- Lets the little finger of a prosthetic hand stop at an object while two other fingers on the same drive go on closing.
- It sits on a 3 mm shaft beside a loose arm, in a space 5.3 mm long measured from the arm's face.
- Fixed end: presses outward on a ledge 2.55 mm from the shaft axis, which reaches only 1.45 mm out from the arm's face. Seen from the arm, the ledge lies clockwise of the perpendicular from the axis to its face, from 2.5 to 5.3 mm along that face.
- Moving end: presses on a 2 mm pin parallel to the shaft, at 6.5 mm radius. The pin runs the full length of the space. Seen from the arm, it stands at rest 116° clockwise from that perpendicular, and the spring drives it clockwise.
- The arm can lag 20°.
- The drive holds 108 N mm. Two such springs at full lag must stay below that together, yet each should hold at least 30 N mm at rest.
- 40 a year.

Two springs under 108 N mm means less than 54 each at full lag, and at least 30 at rest. A torsion spring of 0.7 mm wire with about 5.5 turns of 4.4 mm mean diameter has 0.53 N mm per degree. Fitted with 68° of preload it gives 36 N mm, and 47 after the 20° of lag.

The bending stress then is 32 × 47 / (π × 0.7³) = about 1,400 MPa before the coil's curvature is counted. That is high, but within what music wire of this size takes.

The inside is 3.7 mm, so the coil stays free of the 3 mm shaft as it tightens. It is 4.9 mm long over the wire, in a space of 5.3.

The ledge is short and lies next to the arm, so the fixed leg, 5 mm long, must leave the coil at that end. The moving leg, 6.4 mm, leaves at the far end and reaches the pin there. With the load's direction given, this order of legs makes the coil left-handed.

CAD program (build123d, mm):

```python
"""Left yield spring, drawn as fitted, at rest. Relaxed, it is wound 68° less: 1919°, at 4.56 mm mean diameter.

The origin is on the shaft's axis, midway along the coil. z runs toward the arm, whose face is at z = 2.65, and x square to the ledge's face.
"""

from build123d import *

YIELD_SPRING = (0.7, 4.4, 1987, 4.2, (5, 6.4), 68)  # gives from 36 N mm, a third of what the drive holds, and has 47 at full lag
Y = Vector(0, 1, 0)


def point(place, *p):
    return (place * Pos(*p)).position


def spring_legs(sizes, hand=1):
    """Root and tip of both legs of a torsion spring that is wound anticlockwise about z."""
    wire, mean, angle, width, legs, preload = sizes
    ends = ((Pos(mean / 2, 0, -hand * width / 2), -legs[0]), (Rot(0, 0, angle) * Pos(mean / 2, 0, hand * width / 2), legs[1]))
    return [(root.position, point(root, 0, length, 0)) for root, length in ends]


sizes = YIELD_SPRING
hand = -1

wire, mean, angle, width, legs, preload = sizes
fixed, moving = spring_legs(sizes, hand)
coils = Edge.make_helix(width * 360 / angle, width, mean / 2, (0, 0, -width / 2))
with BuildPart() as part:
    with BuildLine():
        Line(fixed[1], fixed[0])
        add(coils if hand > 0 else coils.mirror(Plane.XY))
        Line(*moving)
    with BuildSketch(Plane(origin=fixed[1], z_dir=Y)):
        Circle(wire / 2)
    sweep()

result = part.part
```
